A tap's user should feel when the lever passes half flow. Inside the valve a plastic carrier slides under a holder, and this small piece, pushed down by a spring 2.5 mm across, must climb a ramp on the carrier at that point. The ramp rises 0.6 mm at 45° from a flat track 3.1 mm wide. The piece sits in a pocket of the holder that measures 3.1 mm along the travel, 2.85 across it and 3 deep above the carrier's top. The spring pushes with about 8 N on the track and 12 N on top of the ramp. It all works in greased surroundings near water of up to 80 °C, and the feel has to last for years without cutting into the acetal carrier. Two go into each tap, so 40,000 a year.

A ball would press on the acetal at one point, so I use a roller, which spreads the spring's force along a line. It is CW617N brass, sawn from drawn 3 mm rod and tumbled to take off the burrs. At 40,000 a year this needs no tool of its own.

The diameter suits the ramp. A 3 mm roller touches a 45° slope at a height of 1.5 × (1 − cos 45°) = 0.44 mm. That is below the ramp's 0.6 mm edge, so the roller meets the slope and doesn't catch on the corner.

It is 2.5 mm long. That leaves 0.35 mm in the pocket and 0.6 in the track, so it can turn freely but can't swing round.

The model, in CadQuery:

```python
"""Half-flow insert."""

import cadquery as cq

ROLLER_D = 3
ROLLER_L = 2.5

result = (
    cq.Workplane("XY")
    .workplane(offset=-ROLLER_L / 2)
    .circle(ROLLER_D / 2)
    .extrude(ROLLER_L)
)
```
